- Encloses a small sensor board under a robot's moving platform, and gives a camera a patch of colour to follow.
- Datum: the board's middle. The board is 38 × 22 × 1.6 mm with M3 holes at x = ±15, y = 7, and its top lies 10 mm below the platform. The cover carries it. Two M3 screws come down from the platform through 10 mm spacers and the board, and reach 5.4 mm below the board.
- A plug hangs 9.5 mm below the board at y = −6. Its lead, 1.6 mm thick, leaves to the right and is fitted with the plug on.
- A link 10 mm wide hinges 37 mm to the left, 11 mm below the platform. It can lean in under the cover by 24° in a hard stop.
- Indoors, hit now and then by rubber bands.
- As light as possible; one is made.

As a colour patch it should be big, and as a moving load it should be light. So I print a hollow body, 45 × 27 × 37 mm, in blue PLA with walls of 0.9 mm.

The leaning link shapes the lower edge. At 24° its face would cut almost 3 mm into a square corner, so the edge slopes in by 6 mm at 45° and is blended above, which just clears. The slope also prints on the floor without support.

Two posts of 7.5 mm rise to the board's underside and take M3 inserts. Thin ribs tie them to the walls. The top stays open and stops 0.5 mm below the platform, so the cover hangs on the board's screws alone and doesn't rub. A slot 3 mm wide and 26 mm deep in the right wall is open at the top, so the lead drops in with its plug already on.

The part in FreeCAD (millimetres):

```python
"""Sensor cover. Open at the top; its posts carry the board, and the lead leaves by the slot.
X and Y start at the board's middle, Z at the cover's underside, 25.9 below the board's underside."""

import FreeCAD as App
import Part
from FreeCAD import Vector

TUBE = 10
COVER_WIDTH, COVER_DEPTH, COVER_HEIGHT, COVER_WALL, COVER_CORNER, COVER_CHAMFER, COVER_BLEND = 45, 27, 37, 0.9, 7, 6, 8
COVER_GAP = 0.5
COVER_POST_D, COVER_RIB, COVER_SLOT, COVER_SLOT_DEPTH = 7.5, 0.9, 3, 26
INSERT_D = 4
INSERT_HOLE = 7
BOARD_THICK = 1.6
SENSOR_SCREWS = [(-15, 7), (15, 7)]
SENSOR_SOCKET = (0, -6)


def edges_at(shape, z):
    """The edges that lie level at height z."""
    return [e for e in shape.Edges if all(abs(v.Z - z) < 1e-3 for v in e.Vertexes)]


def tub(width, depth, corner, z, chamfer, blend):
    """A solid block from z up, with round corners and a blended slope around its underside."""
    block = Part.makeBox(width, depth, COVER_HEIGHT, Vector(-width / 2, -depth / 2, z))
    uprights = [e for e in block.Edges if abs(e.Vertexes[0].Z - e.Vertexes[1].Z) > 1]
    block = block.makeFillet(corner, uprights)
    block = block.makeChamfer(chamfer, edges_at(block, z))
    return block.makeFillet(blend, edges_at(block, z + chamfer))


post_top = COVER_HEIGHT + COVER_GAP - TUBE - BOARD_THICK
hollow = tub(COVER_WIDTH - 2 * COVER_WALL, COVER_DEPTH - 2 * COVER_WALL, COVER_CORNER - COVER_WALL,
             COVER_WALL, COVER_CHAMFER - COVER_WALL / 2, COVER_BLEND - COVER_WALL)
for x, y in SENSOR_SCREWS:  # posts, ribbed to the walls
    post = Part.makeCylinder(COVER_POST_D / 2, post_top, Vector(x, y, 0))
    rib_y = Part.makeBox(COVER_RIB, COVER_DEPTH / 2 - y, post_top, Vector(x - COVER_RIB / 2, y, 0))
    rib_x = Part.makeBox(COVER_WIDTH / 2 - abs(x), COVER_RIB, post_top,
                         Vector(x if x > 0 else -COVER_WIDTH / 2, y - COVER_RIB / 2, 0))
    hollow = hollow.cut(post.multiFuse([rib_y, rib_x]).removeSplitter())

# the round edge ends in a slope on the bed
cover = tub(COVER_WIDTH, COVER_DEPTH, COVER_CORNER, 0, COVER_CHAMFER, COVER_BLEND)
cover = cover.cut(hollow)
for x, y in SENSOR_SCREWS:
    cover = cover.cut(Part.makeCylinder(INSERT_D / 2, INSERT_HOLE, Vector(x, y, post_top - INSERT_HOLE)))
cover = cover.cut(Part.makeBox(4 * COVER_WALL, COVER_SLOT, COVER_SLOT_DEPTH,
                               Vector(COVER_WIDTH / 2 - 2 * COVER_WALL, SENSOR_SOCKET[1] - COVER_SLOT / 2,
                                      COVER_HEIGHT - COVER_SLOT_DEPTH)))

result = cover.removeSplitter()
Part.show(result)
```
